For 10 mL vials, 46 mm high with a glass floor 1 mm thick, a syringe tool needs an end piece that centres the 18 mm steel cap and lifts a vial of up to 50 g. Distances run down from the underside of the foot that carries it, on the needle's axis. That foot has a 9.04 mm bore, 3 mm deep, into which a cone from above dips, 6.4 mm across at its top and 3 mm at the datum. The needle, 0.72 mm thick, extends to 51 mm and must not touch the glass. A ring magnet of 12 × 7 × 2 mm is provided. The next cap begins 15.8 mm from the axis. Spring force is up to 10 N, and 400 are made yearly.

The needle's reach fixes how deep the cap may enter. With the cap seated 7 mm below the datum, the needle goes 51 − 7 = 44 mm past its top. In a 46 mm vial with a 1 mm floor, that leaves 1 mm above the glass.

The mouth therefore opens at 10 mm and narrows over 3 mm from 20.6 to 18.2 mm. It gathers a cap 1.3 mm off centre and holds it with 0.1 mm a side. The magnet's seat, 12.1 mm across and 2 mm deep, puts the ring flush against the cap.

The body is 22 mm across, well clear of the next cap, and leaves 0.7 mm of wall at the rim. A 9 mm hollow spigot fits the foot and admits the cone. Below it a funnel leads into the 1 mm needle bore. Everything is concentric, so it is turned from both ends, in non-magnetic 6061-T6.

The model, in CadQuery:

```python
"""Vial cup. The large tool's nose, for 10 and 20 mL vials. The needle reaches 44 below the cap, to 1 above a 10 mL vial's floor."""

import cadquery as cq

NOSE_H = 10
CUP_RECESS = 3
LARGE_VIALS = dict(d=22.5, h=46, cap=18, count=(5, 3), pitch=(24.8, 27.5), empty=5)


def turned(*profile):
    """Revolves corners (radius, z) about z."""
    return cq.Workplane("XZ").polyline(profile).close().revolve(360, (0, 0), (0, 1))


def nose_inside(recess, mouth, cap, magnet):
    """From the rim inward: the cone that centres a cap, the magnet's seat, the needle's bore and its funnel. mouth, cap and magnet are radii."""
    floor = recess - NOSE_H
    return (mouth, -NOSE_H), (cap, floor), (magnet, floor), (magnet, floor + 2), (0.5, floor + 2), (0.5, -2), (3.5, -0.2)


cup = turned((3.5, 3), (4.2, 3), (4.5, 2.5), (4.5, 0), (6, 0), (11, -4), (11, -NOSE_H), *nose_inside(CUP_RECESS, 10.3, LARGE_VIALS["cap"] / 2 + 0.1, 6.05))

result = cup
```
